- Closes the rear end of a servo motor over its position encoder. It comes off whenever the encoder is changed.
- Datum: the joint face with the motor's rear shield, on the shaft's axis.
- Encoder: 52 mm across, reaching 21.4 mm behind the joint. Its plugs reach radius 29 above the axis.
- Shield at the joint: 45.4 mm to each side and 43 mm above and below. It has a bore of 76, 4 deep, above and below the axis, and M3 threads at (±29, ±33), screwed from behind.
- An O-ring lies in the shield's face, 43.1 mm to each side and 40.2 mm above and below.
- Room: up to 50 mm behind the joint.
- Load: knocks and handling only. Dust and splash, IP64.
- 20,000 a year.

This is a closed shell with a flat sealing face, needed in numbers that repay a die. It is cast in A380 and drawn straight off its core. Only the joint face and its centring lip are turned.

Inside, the floor lies 24.2 mm deep, 2.8 mm clear of the encoder. The roof is a 33.5 mm radius with flanks falling at 20°. It covers the plugs yet leaves the screws at (±29, ±33) on an open 5 mm flange, where a key reaches them straight from behind. The side panels wrap round the end as a domed band, 35 mm from the joint, cored out behind.

The room is 40.7 mm to each side at the joint, wider than the lip's 37.95 mm radius. The lip is therefore two arcs of about 80°, above and below. At 75.9 mm it enters the 76 mm bore freely. The O-ring needs only a flat face here.

The model, in FreeCAD:

```python
"""Encoder cover."""

import math
import FreeCAD as App
import Part
from FreeCAD import Vector


def sin(degrees):
    return math.sin(math.radians(degrees))


def cos(degrees):
    return math.cos(math.radians(degrees))


def tan(degrees):
    return math.tan(math.radians(degrees))


def four_holes(x, y):
    return [(x, y), (-x, y), (-x, -y), (x, -y)]


STOCK = 0.5  # left on castings for machining
LEAD = 0.5  # lead-in chamfers
DRAFT, CORE_DRAFT = 1, 2
CLEAR = {2.5: 2.9, 3: 3.4, 4: 4.5, 5: 5.5}
FRAME = 98
HALF = FRAME / 2
SLANT, SLANT_ANGLE, EDGE_R, ROOT_R = 46.5, 24, 2, 1.5
PANEL_Y, PANEL_ROOT_Y, RIB_X, RIB_Y, RIB_ROOT_Y = 17.6, 21, 46.8, 30.2, 34.3
SHIELD_L = 76
STEP_R = 3
SLANT_DRAFT = 1.3
PANEL_DRAFT = 0.9
PANEL_END_X = 45.4
CROWN_Y, CROWN_R = 43, 104
COVER_PILOT_D, COVER_PILOT_L = 76, 3
COVER_T, COVER_L, COVER_DRAFT, COVER_WALL, COVER_EDGE_R = 5, 27, 5, 2.8, 1.2
COVER_SCREWS = four_holes(29, 33)
ROOF_R, ROOF_ANGLE, ROOF_ROOT_R = 33.5, 20, 2.5
BAND_X, BAND_BULGE, BAND_Y = 40.8, 1.6, 16.2
BAND_CORNER, BAND_END, BAND_ARCH = (35, 31.2), 35, 4
COVER_LIP_D, COVER_LIP_T, COVER_LIP_SPAN, BAND_ROOM = COVER_PILOT_D - 0.1, 2, 76, (62, 26, 6)
ORIGIN, Z_AXIS = Vector(0, 0, 0), Vector(0, 0, 1)
XZ = App.Placement(ORIGIN, App.Rotation(Vector(1, 0, 0), 90))
YZ = App.Placement(ORIGIN, App.Rotation(Vector(1, 1, 1), 120))


def level(z):
    """The XY plane at height z."""
    return App.Placement(Vector(0, 0, z), App.Rotation())


def middle_of(edge):
    """The point halfway along an edge."""
    return edge.valueAt(edge.getParameterByLength(edge.Length / 2))


def rounded(before, corner, after):
    """Start, middle and end of the arc that rounds a corner (x, y, radius); a sharp corner is one point."""
    point = Vector(*corner[:2])
    if len(corner) < 3:
        return [point]
    back, on = ((Vector(*c[:2]) - point).normalize() for c in (before, after))
    half = math.degrees(back.getAngle(on)) / 2
    reach = corner[2] / tan(half)
    return [point + back * reach, point + (back + on).normalize() * (corner[2] * (1 / sin(half) - 1)), point + on * reach]


def outline(corners, plane=level(0)):
    """A closed outline through corners (x, y) or (x, y, radius)."""
    turns = []
    for k, c in enumerate(corners):
        turn = rounded(corners[k - 1], c, corners[(k + 1) % len(corners)])
        turns.append([plane.multVec(p) for p in turn])
    edges = []
    for last, turn in zip([turns[-1], *turns], turns):
        edges.append(Part.LineSegment(last[-1], turn[0]).toShape())
        if len(turn) > 1:
            edges.append(Part.Arc(*turn).toShape())
    return Part.Wire(edges)


def half_section(corners):
    """(radius, z) corners, to be revolved about Z."""
    return Part.Face(outline(corners, XZ))


def all_round(quarter):
    """A quarter's corners, mirrored about both axes."""
    upper = quarter + [(-x, y, *r) for x, y, *r in quarter[::-1] if x]
    return upper + [(-x, -y, *r) for x, y, *r in upper if y]


def slant_x(y, inset=0):
    return (SLANT - inset - y * sin(SLANT_ANGLE)) / cos(SLANT_ANGLE)


def body_corners(top=HALF, inset=0, panel=(HALF, PANEL_Y), root_y=PANEL_ROOT_Y, ribs=False, bulge=0):
    crown = [(panel[0] + bulge, 0, 12 * panel[1] / bulge)] if bulge else []
    rib = [(RIB_X - inset, RIB_Y - inset, ROOT_R), (slant_x(RIB_ROOT_Y - inset, inset), RIB_ROOT_Y - inset, EDGE_R)]
    root = [(slant_x(root_y, inset), root_y, ROOT_R)]
    return all_round([*crown, (*panel, EDGE_R), *(rib if ribs else root), (slant_x(top, inset), top, EDGE_R)])


def cover_inset(depth):
    return SHIELD_L * tan(SLANT_DRAFT) + depth * tan(COVER_DRAFT)


def cover_corners(depth):
    part = depth / COVER_L
    start_y = PANEL_Y - SHIELD_L * tan(PANEL_DRAFT) * 0.8
    panel = (PANEL_END_X + (BAND_X - PANEL_END_X) * part, start_y + (BAND_Y - start_y) * part)
    return body_corners(HALF, cover_inset(depth), panel, PANEL_ROOT_Y - SHIELD_L * tan(DRAFT) - depth * tan(CORE_DRAFT), bulge=0.1 + BAND_BULGE * part)


def above_crown(z0, z1, crown_y):
    """What is taken off the top between two stations to leave the shallow crown."""
    centre = Vector(0, CROWN_Y - CROWN_R, 0)
    corners = [(crown_y, z0, STEP_R), (crown_y - (z0 - z1) * tan(DRAFT), z1), (FRAME, z1), (FRAME, z0)]
    profile = Part.Face(outline(corners, YZ))
    profile.rotate(centre, Z_AXIS, -25)
    return profile.revolve(centre, Z_AXIS, 50)


def roof_corners(radius, reach):
    """Two flanks that lean on a round crown, above and below."""
    return all_round([(reach, (radius - reach * sin(ROOF_ANGLE)) / cos(ROOF_ANGLE)), (0, radius / cos(ROOF_ANGLE), radius)])


def cover_band():
    """The side panels, wrapped round the end of the cover."""
    start, (corner_x, corner) = COVER_L - 4, BAND_CORNER
    side = [(BAND_X - 0.6, -start), (BAND_X - 1.1, -COVER_L), (corner_x, -corner)]
    points = [Vector(x, -HALF, z) for x, z in side[::-1] + [(-x, z) for x, z in side]]
    end = Part.Arc(points[-1], Vector(0, -HALF, -BAND_END), points[0]).toShape()
    band = Part.Face(Part.Wire(Part.makePolygon(points).Edges + [end])).extrude(Vector(0, FRAME, 0))
    band = band.makeFillet(5, [e for e in band.Edges if abs(e.CenterOfMass.y) < 1 and e.CenterOfMass.z < -start - 1])
    arches = [all_round([(HALF, y - BAND_ARCH * (HALF / BAND_X - 1)), (0, y + BAND_ARCH, 300)]) for y in (BAND_Y + 0.6, BAND_Y - 0.6)]
    band = band.common(Part.makeLoft([outline(arch, level(-d)) for arch, d in zip(arches, (start, BAND_END + 1))], True, True))
    return band.makeFillet(EDGE_R, [e for e in band.Edges if e.CenterOfMass.z < -start - 0.1 and abs(e.CenterOfMass.y) > BAND_Y / 2])


def cover_skin():
    roof = Part.makeLoft([outline(roof_corners(ROOF_R - d * tan(DRAFT), HALF - d * tan(DRAFT)), level(-COVER_T - d)) for d in (0, COVER_L - COVER_T)], True, True)
    roof = roof.makeFillet(EDGE_R, [e for e in roof.Edges if e.CenterOfMass.z < -COVER_L + 0.01 and abs(e.CenterOfMass.y) > 1])
    roof = roof.fuse(Part.makeBox(2 * FRAME, 2 * FRAME, 2 * COVER_T, Vector(-FRAME, -FRAME, -COVER_T)))
    roof = roof.makeFillet(ROOF_ROOT_R, [e for e in roof.Edges if abs(e.CenterOfMass.z + COVER_T) < 0.01 and BAND_Y < abs(e.CenterOfMass.y) < HALF])

    def on_slant(edge):
        x, y, z = middle_of(edge)
        return z < 0 and abs(y) > PANEL_ROOT_Y - 0.5 and abs(slant_x(abs(y), cover_inset(-z)) - abs(x)) < 0.2

    def on_crown_rim(edge):
        x, y, z = middle_of(edge)
        return abs(z + COVER_T) < 0.01 and abs(y) > CROWN_Y - 1

    skin = Part.makeLoft([outline(cover_corners(d), level(-d)) for d in (-STOCK, COVER_L + 1)], True, True)
    skin = skin.common(roof)
    relief = above_crown(COVER_T, -COVER_L, CROWN_Y + COVER_T * tan(DRAFT))
    for angle in (0, 180):
        skin = skin.cut(relief.rotated(ORIGIN, Z_AXIS, angle))
    skin = skin.makeFillet(COVER_EDGE_R, [e for e in skin.Edges if on_slant(e) or on_crown_rim(e)])
    return skin.fuse(cover_band())


def cover_room():
    floor = COVER_WALL - COVER_L

    def corners(side, shoulder, roof):
        return all_round([(*side, 3), (shoulder, (roof - shoulder * sin(ROOF_ANGLE)) / cos(ROOF_ANGLE), 5), (0, roof / cos(ROOF_ANGLE), roof)])

    room = Part.makeLoft([outline(corners((40.8, 12.5), 31.5, ROOF_R - COVER_WALL), level(STOCK)),
                          outline(corners((37.6, 12.5), 30.5, ROOF_R - COVER_WALL - 0.9), level(floor))], True, True)
    room = room.makeFillet(1, [e for e in room.Edges if e.CenterOfMass.z < floor + 0.01])
    length, width, depth = BAND_ROOM
    sections = []
    for d in (0, depth):
        inset = d * tan(2 * CORE_DRAFT)
        sections.append(outline(all_round([(length / 2 - inset, width / 2 - inset, 6 - inset)]), level(floor - d)))
    room = room.fuse(Part.makeLoft(sections, True, True))
    return room.makeFillet(EDGE_R, [e for e in room.Edges if e.CenterOfMass.z < floor - depth + 0.01])


def lip_slot(middle, width, z):
    """An arc-shaped slot with round ends, about the middle of the lip."""
    radius = (COVER_LIP_D - COVER_LIP_T + STOCK) / 2
    inner, outer = radius - width / 2, radius + width / 2
    first, last = middle - COVER_LIP_SPAN / 2, middle + COVER_LIP_SPAN / 2

    def at(r, angle):
        return Vector(r * cos(angle), r * sin(angle), z)

    def tip(angle, reach):
        return at(radius, angle) + Vector(-sin(angle), cos(angle), 0) * reach

    arcs = [
        Part.Arc(at(outer, first), at(outer, middle), at(outer, last)),
        Part.Arc(at(outer, last), tip(last, width / 2), at(inner, last)),
        Part.Arc(at(inner, last), at(inner, middle), at(inner, first)),
        Part.Arc(at(inner, first), tip(first, -width / 2), at(outer, first)),
    ]
    return Part.Wire([arc.toShape() for arc in arcs])


def cover_casting():
    casting = cover_skin()
    width = COVER_LIP_T + STOCK + 0.4
    for middle in (90, 270):
        casting = casting.fuse(Part.makeLoft([lip_slot(middle, width - 2 * h * tan(4), STOCK + h) for h in (0, COVER_PILOT_L)], True, True))
    return casting.cut(cover_room())


lip = COVER_LIP_D / 2
cover = cover_casting()
machined = half_section([(0, COVER_PILOT_L), (lip - LEAD, COVER_PILOT_L), (lip, COVER_PILOT_L - LEAD), (lip, 0), (FRAME, 0), (FRAME, 9), (0, 9)])
cover = cover.cut(machined.revolve(ORIGIN, Z_AXIS, 360))
for x, y in COVER_SCREWS:
    cover = cover.cut(Part.makeCylinder(CLEAR[3] / 2, COVER_T, Vector(x, y, -COVER_T)))

result = cover
Part.show(result)
```
